Job: turn the long inner shaft that drives a robot's tool flange.

Datum is the shaft's 14 mm shoulder, measured toward the motor. The shaft is 12.02 mm across from 0 to 14 and has a key 4 mm wide and 10 long, centred at 6. At 14 come a bearing and the housing's floor. On the other side of the shoulder another wheel begins 5 mm away, and turns at its own speed. The motor's pinion has 40 teeth, module 1.5, 20°, lies from -1 to 19, and is 67.5 mm away between axes.

Peak torque is 8.2 Nm, reversing; speed is about 2,430 rpm; the chamber holds grease. The neighbouring motor's pinion must pass this gear when it is drawn out, so keep everything within 40 mm of the shaft's axis. A thousand a year.

With 40 teeth on the pinion, 67.5 mm between axes gives 50 teeth here. The tip radius is 39 mm, inside the 40 allowed for the passing pinion.

The gear is a flat disc, 12 mm wide, from the shoulder to 2 mm short of bearing and floor. A hub has no room on either side and isn't needed: the disc already covers the whole key. The pinion is wider, so it uses the full face even if the shaft moves a little endways.

Its 12 mm bore is pressed on the 12.02 shaft, which keeps it running true and in place. The keyway is 4 wide and 1.8 deep.

Tooth force at peak is 8.2 / 0.0375 = 219 N. Strength is no problem, but wear at this speed is, so the teeth are 16MnCr5, hobbed, case-hardened and ground.

The model, in CadQuery:

```python
"""J6 gear. z runs along the shaft's axis, away from the motor; the shaft's 14 mm shoulder is at z = 140."""

import math
import cadquery as cq

KEY_WIDE, KEY_WAY = 4, 1.8  # DIN 6885 A
KEYWAY_CORNER = 0.25
PRESSURE_ANGLE, BACKLASH = 20, 0.12

module, teeth, start, end = 1.5, 50, 128, 140
shaft, edge = 12, 0.4


def polar(radius, angle):
    return radius * math.cos(math.radians(angle)), radius * math.sin(math.radians(angle))


def evenly(count, first=0):
    return [first + 360 * k / count for k in range(count)]


def half_gap(module, teeth, radius):
    """Half the angle of the gap between two involute teeth at a radius, in degrees."""
    pitch, pressure = module * teeth / 2, math.radians(PRESSURE_ANGLE)
    roll = math.acos(min(pitch * math.cos(pressure) / radius, 1))
    return math.degrees((math.pi * module / 2 + BACKLASH) / (2 * pitch) + math.tan(roll) - roll - math.tan(pressure) + pressure)


pitch, step = module * teeth / 2, 360 / teeth
root, tip = pitch - 1.25 * module, pitch + module
flank = [(r, step / 2 - half_gap(module, teeth, r)) for r in (root, pitch, tip)]

profile = cq.Workplane("XY", origin=(0, 0, start))
for middle in evenly(teeth):
    back, front = ([polar(r, middle + side * half) for r, half in flank] for side in (-1, 1))
    profile = profile.lineTo(*back[0]) if middle else profile.moveTo(*back[0])
    profile = (
        profile.threePointArc(back[1], back[2])
        .lineTo(*front[2])
        .threePointArc(front[1], front[0])
    )
wheel = profile.close().extrude(end - start)

# The bore, with a lead-in at each end
bore = (
    cq.Workplane("XZ")
    .polyline([
        (0, start),
        (shaft / 2 + edge, start),
        (shaft / 2, start + edge),
        (shaft / 2, end - edge),
        (shaft / 2 + edge, end),
        (0, end),
    ])
    .close()
    .revolve(360, (0, 0, 0), (0, 1, 0))
)

depth = shaft / 2 + KEY_WAY  # from the axis
keyway = (
    cq.Workplane("XY", origin=(depth / 2, 0, start))
    .rect(depth, KEY_WIDE)
    .extrude(end - start)
    .edges("|Z and >X")
    .fillet(KEYWAY_CORNER)
)

result = wheel.cut(bore).cut(keyway)
```
